Crews reach a drone's batteries through a round lid on top of the body. This part is the lid's outer skin; a separate frame joined inside its edge takes the hinge, catches and seal.

- Heights count from the arm plane. The body below follows an ellipse with half axes of 176 mm across and 117 mm up, and ends in a ledge at 54 mm, where its radius is 156 mm. The lid must continue that line.
- Hinge: 25 mm wide, 4.4 mm thick at the knuckle, pin 156 mm ahead of the axis.
- Two catch screws with 8 mm heads sit at radius 143 mm, 30° and 150° round from the right-hand side by way of the tail. They must be reachable from above. Each head sits on a round boss of the frame, 12 mm across, whose top at 64.5 mm stands out through the skin on its outer side.
- Beneath it, a satellite receiver 32 mm across reaches 76 mm, centred 115 mm ahead of the axis. Its signal must pass through.
- Sun, rain and -20 to 65 °C.
- 120 are needed a year.

The satellite receiver rules out metal, and sun rules out many plastics. ASA passes radio and stands weather, and a 1.5 mm sheet formed over a male tool suits 120 shallow domes a year. The dome has about 1.18 times the area of its flat disc, so the sheet thins to a skin of about 1.3 mm on average.

The skin is the cap of the body's own ellipse, so its top comes to 117 mm and the surface runs on across the seam. It is trimmed at a radius of 155 mm and 0.4 mm above the ledge, so the thin edge does not bear on the body; the frame inside does that work.

Two 12.6 mm holes clear the frame's bosses by 0.3 mm all round, and let the catch heads sink partly into the dome and still be turned from above. A notch 26 mm wide and 5.5 mm deep from the rim clears the hinge knuckle at the nose. The skin has no ribs or flanges of its own, because the frame stiffens its edge, and this lets it lift straight off the tool.

The model, in build123d:

```python
"""Canopy."""

import math
from build123d import *

BODY_R, DOME_H, SKIN, CROWN_R = 176, 117, 1.3, 5
SEAM_Z = 54
SEAM_GAP = 0.4
HINGE_Y = -156
HINGE_L = 25
CANOPY_R, HINGE_NOTCH = 155, (HINGE_L + 1, 13, 2)
CATCH_BEARINGS = (30, 150)
CATCH_R = 143
CATCH_BOSS_HOLE = 12.6
sin = lambda a: math.sin(math.radians(a))
cos = lambda a: math.cos(math.radians(a))
CATCHES = [(CATCH_R * cos(a), CATCH_R * sin(a)) for a in CATCH_BEARINGS]


def dome_section(inset):
    with BuildSketch() as section:
        Ellipse(BODY_R - inset, DOME_H - inset)
        crown = (DOME_H - inset) * math.sqrt(1 - (CROWN_R / BODY_R) ** 2)
        Rectangle(BODY_R + 1, crown, align=Align.MIN, mode=Mode.INTERSECT)
    return section.sketch


with BuildPart() as canopy:
    with BuildSketch(Plane.XZ):
        add(dome_section(0))
        add(dome_section(SKIN), mode=Mode.SUBTRACT)
        with Locations((0, SEAM_Z + SEAM_GAP)):
            Rectangle(CANOPY_R, DOME_H, align=Align.MIN, mode=Mode.INTERSECT)
    revolve(axis=Axis.Z)
    with BuildSketch():
        with Locations((0, HINGE_Y)):
            RectangleRounded(*HINGE_NOTCH)
        with Locations(*CATCHES):
            Circle(CATCH_BOSS_HOLE / 2)
    extrude(amount=DOME_H, mode=Mode.SUBTRACT)

result = canopy.part
```
